We need the front half of a spray drone's body, 2,000 a year. It carries two rotor arms, two legs, the pump and the electronics, in rain and pesticide.

Datum: centreline x = 0, tank centre y = 0, underside z = 0; forward is −y.
- Two beams, 25 × 60, at x ±141.5, enter from behind at y −95. Their undersides lie at z 3 and they end at y −165.
- Arm stubs, 60 high, sit at z 12. Hinge axes: (±212, −204). Each has three M5 screws in 8 mm sleeves at (±192.5, −228), (±173.6, −187) and (±172.4, −219).
- Leg bolts in 8 mm sleeves: (±147.4, −106.5) and (±147.4, −153.5).
- Pump and flow meter hang at (∓70, −200), each on four M4 screws at ±39, ±20. The pump's 52 mm motor stands up inside.
- Cover rim: z 94 behind y −204, climbing to 158 at y −358.
- The plate that ties the stubs' tops (the program's spar) is 6 thick. It passes through both sides at z 72, from y −236 to −179. The arms' leads pass below it, through slots 14 × 28 at y −195, z 42.
- Parking clips for the folded rear arms: M4 screws from the sides at x ±167, y −109 and −135, z 42.
- M3 screws from above: cover (±100, −102, 98), (±108, −313, 143) and (±40, −336, 152); avionics plate (±38, −298, 78); power board (±52, −116, 12) and (±52, −158, 12).
- Screws through the walls: tank coupling, M4, in the rear wall at x ±24, z 30; hose tees, M3, at (±107, −150); camera, M3, at (±16, −262). Leads pass 11 mm holes at (70, −200), (0, −250) and (−88, −118).

Each arm brings 190 N m upward. A plate ties the stubs' tops, so the floor sees 2.9 kN of pull.

This is a box with some forty fixing points, so I mould it in glass-filled nylon, which stands the wet and is stiff enough for the arms. Walls are 3 mm.

The 2.9 kN runs across the floor from stub to stub. Over a strip 100 mm wide and 3 mm thick that averages 10 MPa, with higher peaks at screws and rib ends. The floor under each stub is therefore 4.5 mm, and two cross ribs at y −170 and −237 stand 10 mm above the floor. Lengthwise ribs steady them.

The floor is narrowest beside the pump motor's 53 mm hole, which lies in that strip. Only 47 mm of floor is left there, so without the ribs' help it averages 21 MPa, with about 43 MPa at the hole's edge. Wet glass-filled nylon breaks at about 100 MPa, so the floor holds there.

The foot of each side wall is not yet proven. The floor under the stubs lies at z 7.5 to 12 and the rest at z 0 to 3, so the pull steps down 8.25 mm there and bends the wall with 24 N m. Were 100 mm of 3 mm wall to take that alone, it would see 160 MPa and break. The cross ribs and the stubs' thicker floor take a share, but I have no sum for how much. A wet first moulding must therefore bear 190 N m on both stubs before it flies. If the wall's foot cracks, it needs ribs under the stubs' floor.

The corners round the stubs are open outward, so the arms can swing. The sides of these mouths lean 3°, because the mould's halves shut on each other there. Most other walls have 0.6° to 3° of draft.

Pump and meter screw into heat-set inserts from below, in bosses that rise to z 9.5. The cover and electronics get M3 inserts in hollow bosses, so that thick nylon doesn't sink.

CAD program (CadQuery, mm):

```python
"""Front tub."""

import math
import cadquery as cq

WALL = 3
EDGE_R = 6
CORNER_R, CROSSING_R, ROOT_R = WALL / 2, 1, 0.8  # inside corners of mouldings: between walls, between ribs, and at the roots of ribs and bosses
DRAFT = 1
LEAST_DRAFT = 0.6
SHUT_OFF = 3
CLEAR = {3: 3.4, 4: 4.5, 5: 5.5, 6: 6.6}  # ISO 273 clearance holes
INSERT_LENGTH = 6
BELLY = 560
TUB_X, BAY_Y = 162, 95
NOSE, CHEEK, FLANK = (0, -358, 158), (119, -324, 144), (TUB_X, -204, 94)
CHIN = [(0, -357, 144), (119, -323, 130), (0, -288, 0)]
JOWL_XS, JOWL_TOP, JOWL_BACK, FLUTE_XS = (54, 126), 60, -232, range(80, 117, 9)
FRONT_COVER_SCREWS = [(100, -102, 98), (108, -313, 143), (40, -336, 152)]
BEAM_X = 141.5
BEAM_W = 25
BEAM_H = 60
LIMITER_D = 8
CLIP_Y = 122
CLIP_SCREW_Y = 13
CLIP_SEAT = 167
HINGE_X, HINGE_OFFSET = 212, 16
FRONT_HINGE_Y, FRONT_ARM_Z, FRONT_SWEEP = -204, 42, -24
EAR_POCKET_R = 0.8  # small, since three walls meet there and would sink
EAR, EAR_EDGE_R, EAR_MOUTH = [(-70, -78), (13, -34), (13, 34), (-100, 56)], 2, (-35, -27.4)
EAR_FLOOR = 4.5
STUB_HALF = 26
STUB_SEAT = 30
STUB_SCREWS = [(-8, -14), (-42, 16), (-30, -14)]
SPAR_T, SPAR_GAP = 6, 0.2
SPAR_TOP = STUB_SEAT + SPAR_T
FRONT_SPAR_Y = (-236, -179)
LEAD_SLOT, FRONT_SLOT_Y = (14, 28), -195  # an XT90 passes
PIVOT_ACCESS = 19
TRACK = 573
FOAM_D = 48
LEG_Y = 130
LEG_LEAN = 15
SOCKET_BOLT_Y = 23.5
SKID_Z = FOAM_D / 2
LEAN = math.tan(math.radians(LEG_LEAN))
SOCKET_X = TRACK / 2 - (BELLY - SKID_Z) * LEAN
BOLT_OUT = 4.5
BOLT_X = SOCKET_X + BOLT_OUT
PUMP_AT, METER_AT, PUMP_MOTOR_D = (-70, -200), (70, -200), 52
UNIT_SCREW = (39, 20)
UNIT_BOSS = 9.5
SIDE_TEE, SIDE_TEE_SCREW = (120, -150, -13), 13
COUPLING_SCREWS = [(s * 24, 30) for s in (1, -1)]
CAMERA_SCREWS = [(s * 16, -262) for s in (1, -1)]
CAMERA_LEAD = (0, -250)
RADAR_LEAD = (-88, -118)
FRONT_BOARD_AT = (0, -137, 12)
FRONT_BOARD_SCREWS = [(x, y) for x in (52, -52) for y in (21, -21)]
DECK_T = 2
DECK_Z = FRONT_ARM_Z + SPAR_TOP + DECK_T
DECK_SCREWS = [(s * 38, -298) for s in (1, -1)]
X, Y, Z = cq.Vector(1, 0, 0), cq.Vector(0, 1, 0), cq.Vector(0, 0, 1)
SIDES = (1, -1)


def arm(side):
    """The frame of a front arm, in the body's frame."""
    hinge = cq.Location((side * HINGE_X, FRONT_HINGE_Y, FRONT_ARM_Z), (0, 0, 1), FRONT_SWEEP if side > 0 else 180 - FRONT_SWEEP)
    return hinge * cq.Location((0, -side * HINGE_OFFSET, 0))


def level(z):
    return cq.Workplane("XY", origin=(0, 0, z))


def oblong(x0, x1, y0, y1):
    return [(x0, y0), (x1, y0), (x1, y1), (x0, y1)]


def paired(points):
    """The points and their mirror images across x = 0, in order round an outline."""
    return [*points, *((-p[0], *p[1:]) for p in reversed(points) if p[0])]


def at_height(points, z):
    return [(x, y, z) for x, y in points]


def at_depth(points, y):
    return [(x, y, z) for x, z in points]


def point(frame, *p):
    return (frame * cq.Location(p)).toTuple()[0]


def pad(workplane, outline, height, r=0, taper=0, grown=0):
    """An outline with corners of radius r, offset by grown and extruded; it narrows by taper away from the workplane."""
    clockwise = sum(a[0] * b[1] - a[1] * b[0] for a, b in zip(outline, [*outline[1:], outline[0]])) < 0
    points = [cq.Vector(x, y, 0) for x, y in (outline[::-1] if clockwise else outline)]
    wire = cq.Wire.makePolygon(points, close=True)
    if r:
        wire = wire.fillet2D(r, wire.Vertices())
    if grown:
        wire = wire.offset2D(grown)[0]
    wire = wire.moved(cq.Location(workplane.plane))
    return workplane.newObject([wire]).toPending().extrude(height, taper=taper)


def rod(places, along, d, length, taper=0):
    """Round bosses or holes, d across at their start, at each of a list of points."""
    end = d / 2 - length * math.tan(math.radians(taper))
    rods = []
    for p in places:
        if taper:
            rods.append(cq.Solid.makeCone(d / 2, end, length, cq.Vector(p), along))
        else:
            rods.append(cq.Solid.makeCylinder(d / 2, length, cq.Vector(p), along))
    return cq.Workplane(obj=cq.Compound.makeCompound(rods))


def new_edges(body, *parts):
    """The edges of a body that none of its parts had."""
    old = [edge for part in parts for edge in part.edges().vals()]
    return cq.Compound.makeCompound(body.edges().vals()).cut(*old).Edges()


def blend(body, solid, r, below=math.inf):
    """Adds a solid, and rounds the seam that it makes, up to a height."""
    joined = body.union(solid)
    if not r:
        return joined
    seam = [edge for edge in new_edges(joined, body, solid) if edge.positionAt(0.5).z < below]
    return joined.newObject(seam).fillet(r)


def add_crossing(ribs, rib):
    """Adds a rib, and rounds the upright corners between it and those before it."""
    joined = ribs.union(rib)
    corners = [edge for edge in new_edges(joined, ribs, rib) if abs(edge.tangentAt(0.5).z) > 0.9]
    return joined.newObject(corners).fillet(CROSSING_R)


def insert_bosses(body, tops, within, room):
    """Cored bosses for M3 inserts, which stand on the floor of the room."""
    bosses = rod(tops, -Z, 8.4, 60, -LEAST_DRAFT).intersect(within)
    cores = rod(tops, -Z, 4, INSERT_LENGTH + 0.5).union(rod(tops, -Z, 3.8, 40, LEAST_DRAFT)).intersect(room)
    return blend(body, bosses, ROOT_R).cut(cores)


def facet(a, b, c, inside):
    """The plane through three points, as a point and the normal that faces away from a point inside."""
    a, b, c = cq.Vector(a), cq.Vector(b), cq.Vector(c)
    normal = (b - a).cross(c - a).normalized()
    return a, normal if normal.dot(a - cq.Vector(inside)) > 0 else -normal


def wall(a, b, draft, inside):
    """The upright plane through an edge; with draft it leans in on its way down."""
    below = cq.Vector(a) - Z
    inward = -facet(a, b, below, inside)[1]
    return facet(a, b, below + inward * math.tan(math.radians(draft)), inside)


def slope(a, b, inside):
    """The plane along x through two points (y, z)."""
    return facet((0, *a), (0, *b), (1, *a), inside)


def topside(z):
    return Z * z, Z


def underside(z):
    return Z * z, -Z


def mirrored(*planes):
    return [*planes, *((cq.Vector(-p.x, p.y, p.z), cq.Vector(-n.x, n.y, n.z)) for p, n in planes)]


def meeting(first, second, third):
    """The point that three planes share."""
    (a, l), (b, m), (c, n) = first, second, third
    total = m.cross(n) * a.dot(l) + n.cross(l) * b.dot(m) + l.cross(m) * c.dot(n)
    return total * (1 / l.dot(m.cross(n)))


def faceted(planes, inset=0, r=0):
    """The solid behind all the planes, with edges of radius r; inset gives the room inside a wall."""
    r = max(r - inset, 0) if r else 0
    solid = cq.Workplane("XY").box(1600, 1600, 1600)
    for p, normal in planes:
        solid = solid.cut(rod([p - normal * (inset + r)], normal, 6000, 4000))
    if r:
        shells = solid.solids().val().shell([], r).Shells()
        solid = cq.Workplane(obj=cq.Solid.makeSolid(max(shells, key=lambda shell: shell.Area())))
    return solid


FRONT_MIDDLE = (0, -200, 120)
OPEN_TOP = 220


def front_sides(draft):
    return mirrored(wall(CHEEK, FLANK, draft, FRONT_MIDDLE), wall(FLANK, (TUB_X, -BAY_Y, FLANK[2]), draft, FRONT_MIDDLE))


def on_jowl(x):
    """A point of the line where a jowl stands out from the chin."""
    return meeting(facet(*CHIN, FRONT_MIDDLE), topside(JOWL_TOP), (X * x, X))


def front_hull(inset=0):
    inner, outer = (on_jowl(x) for x in JOWL_XS)
    behind = (inner + outer) * 0.5 + Y * 30
    jowl = [wall(inner, outer, DRAFT, behind), wall(inner, inner + Y, 16, behind), wall(outer, outer + Y, DRAFT, behind)]
    back = wall((0, -BAY_Y, FLANK[2]), (1, -BAY_Y, FLANK[2]), LEAST_DRAFT if inset else 0, FRONT_MIDDLE)
    chin = facet(*CHIN, FRONT_MIDDLE)
    corner = meeting(topside(JOWL_TOP), chin, front_sides(LEAST_DRAFT)[0])
    p, normal = facet(CHEEK, cq.Vector(CHEEK) + X + Y, corner, FRONT_MIDDLE)
    nose = mirrored(wall(NOSE, CHEEK, 3, FRONT_MIDDLE), chin, (p - normal, normal))
    jowls = faceted([underside(0), topside(JOWL_TOP + 25), (Y * JOWL_BACK, Y), *jowl], inset, EDGE_R)
    jowls = jowls.union(jowls.mirror("YZ"))
    hull = faceted([underside(0), topside(OPEN_TOP), back, *nose, *front_sides(LEAST_DRAFT)], inset, EDGE_R)
    return blend(jowls, hull, 0 if inset else CORNER_R)


def above_front_rim():
    """All that lies over the front tub's rim, which climbs toward the nose."""
    return faceted([underside(FLANK[2]), slope(NOSE[1:], FLANK[1:], (0, 0, OPEN_TOP))])


def on_ear(side, points, z):
    return [point(arm(side), u, side * v, z) for u, v in points]


def ear_plan(side, outline):
    return [p[:2] for p in on_ear(side, outline, 0)]


def ear(side, bottom, top, inset=0, draft=DRAFT, r=0):
    """The corner of a tub that carries a hinge stub; heights from the arm's axis. r rounds its lower edge."""
    grown = (top - STUB_SEAT) * math.tan(math.radians(draft)) - inset
    solid = pad(level(FRONT_ARM_Z + top), ear_plan(side, EAR), bottom - top, EDGE_R, draft, grown)
    return solid.faces("<Z").edges().fillet(r) if r else solid


def over_ear(side):
    """The room above an ear, in which the tub's side draws upward."""
    return ear(side, SPAR_TOP, 100, -1, SHUT_OFF)


def ear_pocket(side, facing):
    pocket = ear(side, -STUB_SEAT, SPAR_TOP, WALL).cut(facing)
    return pocket.edges("not >Z").fillet(EAR_POCKET_R)


def ear_mouth(side, top):
    """The open corner that the arm swings through. Its sides lean, since the mould's halves shut on each other there."""
    x, y = (edge - (STUB_SEAT + top) * math.tan(math.radians(SHUT_OFF)) for edge in EAR_MOUTH)
    mouth = [(0, y), (30, y), (30, 60), (x, 60), (x, 10)]
    return pad(level(FRONT_ARM_Z + top), ear_plan(side, mouth), -STUB_SEAT - top, taper=SHUT_OFF)


def tub_side(side):
    return cq.Workplane("YZ", origin=(side * (TUB_X + 2), 0, 0))


def lead_slot(side):
    """The way through the tub's side for the leads."""
    y, z, (width, height) = FRONT_SLOT_Y, FRONT_ARM_Z, LEAD_SLOT
    return pad(tub_side(side), oblong(y - width / 2, y + width / 2, z - height / 2, z + height / 2), -7 * side, 6, DRAFT)


def spar_slot(side):
    """The way through the tub's side for the spar."""
    z, gap = FRONT_ARM_Z, SPAR_GAP + 0.1
    outline = oblong(FRONT_SPAR_Y[0] - gap, FRONT_SPAR_Y[1] + SPAR_GAP, z + STUB_SEAT - gap, z + SPAR_TOP + gap)
    return pad(tub_side(side), outline, -19 * side, taper=LEAST_DRAFT)


def tower_niche(top, y):
    x, floor = top[0], 3.5
    niche = pad(cq.Workplane("XZ", origin=(0, y, 0)), oblong(x - 3.6, x + 3.6, floor, top[2] - 10), 10.4, 1.5, DRAFT)
    return niche.faces("<Y").edges().fillet(1.2)


def towers(body, tops, y, rim, within):
    """Bosses for M3 inserts on the wall at y, cored from its outside."""
    for i, (x, middle, z) in enumerate(tops):
        tower = pad(level(rim), oblong(x - 6, x + 6, middle - 6, middle + 6), -rim, 1, -LEAST_DRAFT)
        tower = tower.union(rod([(x, middle, rim)], Z, 8.2, z - rim, DRAFT))
        solid = solid.union(tower) if i else tower
    body = blend(body, solid.intersect(within), ROOT_R, below=rim - 1)
    body = body.cut(rod(tops, -Z, 4, INSERT_LENGTH + 1.5))
    for top in tops:
        body = body.cut(tower_niche(top, y))
    return body


def add_ears(body, room):
    """Adds the ears to a solid hull, and hollows both."""
    facing = faceted(front_sides(-LEAST_DRAFT), -0.1)
    for side in SIDES:
        body = blend(body, ear(side, -STUB_SEAT - EAR_FLOOR, SPAR_TOP, r=EAR_EDGE_R), CORNER_R, below=FRONT_ARM_Z + STUB_HALF)
        body = body.union(over_ear(side).intersect(facing))
        body = body.cut(ear_pocket(side, facing))
        body = body.cut(ear_mouth(side, SPAR_TOP + 1))
        body = body.cut(lead_slot(side)).cut(spar_slot(side))
    return body.cut(room)


def clip_seats(side):
    return [(side * CLIP_SEAT, -CLIP_Y + s * CLIP_SCREW_Y, FRONT_ARM_Z) for s in SIDES]


def frame_seats(body):
    """Beam sockets, leg bolts, stub screws and the bosses of the parking clips."""
    for side in SIDES:
        x = side * BEAM_X
        socket = oblong(x - BEAM_W / 2 - 0.2, x + BEAM_W / 2 + 0.2, -BAY_Y - 8, -BAY_Y)
        bolts = [(side * BOLT_X, -LEG_Y + s * SOCKET_BOLT_Y, 0) for s in SIDES]
        pivot = point(arm(side), 0, side * HINGE_OFFSET, -STUB_SEAT)
        body = (
            body.cut(pad(level(WALL), socket, BEAM_H + 0.3))
            .cut(rod(bolts, Z, LIMITER_D + 0.2, WALL))
            .union(rod(clip_seats(side), X * -side, 10, CLIP_SEAT - TUB_X + 2, -3))
            .cut(rod(clip_seats(side), X * -side, 5, INSERT_LENGTH + 0.5))
            .cut(rod(on_ear(side, STUB_SCREWS, -STUB_SEAT), -Z, LIMITER_D - 0.08, EAR_FLOOR))
            .cut(rod([pivot], -Z, PIVOT_ACCESS, EAR_FLOOR, -DRAFT))
        )
    return body


def unit_screws(at):
    return [(at[0] + i * UNIT_SCREW[0], at[1] + k * UNIT_SCREW[1]) for i in SIDES for k in SIDES]


UNIT_SCREWS = unit_screws(PUMP_AT) + unit_screws(METER_AT)
SIDE_TEE_SCREWS = [(s * (SIDE_TEE[0] - SIDE_TEE_SCREW), SIDE_TEE[1]) for s in SIDES]
FRONT_TOWERS = paired(FRONT_COVER_SCREWS[:1])
FRONT_BOSSES = [*paired(FRONT_COVER_SCREWS[1:]), *at_height(DECK_SCREWS, DECK_Z - DECK_T),
                *((FRONT_BOARD_AT[0] + x, FRONT_BOARD_AT[1] + y, FRONT_BOARD_AT[2]) for x, y in FRONT_BOARD_SCREWS)]

within, room = front_hull(WALL / 2), front_hull(WALL)

ribs = pad(level(1), oblong(-170, 170, -171.2, -168.8), 12, taper=DRAFT)
ribs = ribs.union(pad(level(1), oblong(-170, 170, -238.2, -235.8), 12, taper=DRAFT))
for s in SIDES:
    ribs = add_crossing(ribs, pad(level(1), oblong(s * 21, s * 23.4, -320, -170), 12, taper=DRAFT))
    ribs = ribs.union(pad(level(1), oblong(s * 125.4, s * 128, -170, -BAY_Y), 18, taper=DRAFT))
ribs = ribs.intersect(within)

flutes = [(s * x, on_jowl(x).y + 1, JOWL_TOP + 5) for x in FLUTE_XS for s in SIDES]
tub = front_hull().union(rod(flutes, cq.Vector(0, math.tan(math.radians(DRAFT)), -1), 5, JOWL_TOP - 2))
tub = add_ears(tub, room)
tub = tub.cut(above_front_rim())
tub = blend(tub, ribs, ROOT_R)
tub = frame_seats(tub)
tub = insert_bosses(tub, FRONT_BOSSES, within, room)
tub = towers(tub, FRONT_TOWERS, -BAY_Y, FLANK[2], within)
tub = blend(tub, rod(at_height(UNIT_SCREWS, UNIT_BOSS), -Z, 9.4, UNIT_BOSS - 1, -DRAFT), ROOT_R)
tub = tub.cut(rod(at_height(UNIT_SCREWS, 0), Z, 5, INSERT_LENGTH + 1.2))
for d, places in ((PUMP_MOTOR_D + 1, [PUMP_AT]), (CLEAR[3], CAMERA_SCREWS + SIDE_TEE_SCREWS), (11, [METER_AT, CAMERA_LEAD, RADAR_LEAD])):
    tub = tub.cut(rod(at_height(places, WALL), -Z, d, WALL, -DRAFT))
tub = tub.cut(rod(at_depth(COUPLING_SCREWS, -BAY_Y), -Y, CLEAR[4], 5))

result = tub
```
